- Closes the hole round a miniature joystick in a handheld, single-use medical grip, against saliva and wet gloves.
- Datum: top of the joystick's case, 9 x 9 mm.
- Stick: 2 mm round, pivoting 1.6 mm below the datum, tilting 15 degrees every way. Its own weak spring must bring it back.
- The grip's wall lies over the case, its inner face 1.0 mm and its outer face 2.8 mm above the datum, with a 7 mm hole round the stick.
- The thumb cap on the stick begins 4.2 mm above the datum.
- Needed: 1,000 a year.

The seal must follow the stick without holding it back. At the top of the boot, 3.8 mm above the case, the stick moves (3.8 + 1.6) x sin 15° = 1.4 mm sideways. A silicone dome with a wall about 0.55 mm thick takes that by folding.

No fastener is needed. An 8.8 mm flange lies on the joystick's case, and the grip's wall closes on it. The flange is 1.3 mm thick in a 1.0 mm gap, so it is squeezed by about a quarter and seals all round. Above it the dome is 7.1 mm across and fills the 7 mm hole, which leaves no open ring for dirt.

The dome's own hole is 1.9 mm and grips the 2 mm stick. It ends 0.4 mm under the thumb cap. The shape is a plain body of revolution, open below, and is pressed with the dome in the cavity.

The part in CadQuery (millimetres):

```python
"""Joystick boot. Shuts the stick's hole: the grip's wall pinches its flange on the joystick, and its dome grips the stick.

Z = 0 is the back of the 1 mm board that carries the joystick; the brief's datum, the top of the joystick's case, lies at Z = 5."""

import cadquery as cq

PANEL_THICK = 1
STICK_HOLE = 7

STICK_SIZE = (9, 9, 4)
STICK_D = 2
BOOT_TOP, BOOT_T, BOOT_FLANGE = 8.8, 0.55, 1.3  # the wall squeezes the flange by a quarter

seat, r, grip = PANEL_THICK + STICK_SIZE[2], STICK_HOLE / 2 + 0.05, STICK_D / 2 - 0.05
shoulder, hollow = BOOT_TOP - 0.4, BOOT_TOP - 0.3 - BOOT_T
outside = [
    (STICK_SIZE[0] / 2 - 0.1, seat),
    (STICK_SIZE[0] / 2 - 0.1, seat + BOOT_FLANGE),
    (r, seat + BOOT_FLANGE),
    (r - 0.03, shoulder),
    (grip, BOOT_TOP),
]
inside = [(grip, BOOT_TOP - BOOT_T), (r - BOOT_T - 0.05, hollow), (r - BOOT_T, seat)]

boot = (
    cq.Workplane("XZ")
    .polyline(outside + inside)
    .close()
    .revolve(360, (0, 0, 0), (0, 1, 0))
    .edges(cq.selectors.NearestToPointSelector((0, 0, shoulder)))
    .fillet(1)
    .edges(cq.selectors.NearestToPointSelector((0, 0, hollow)))
    .fillet(0.5)
)

result = boot
```
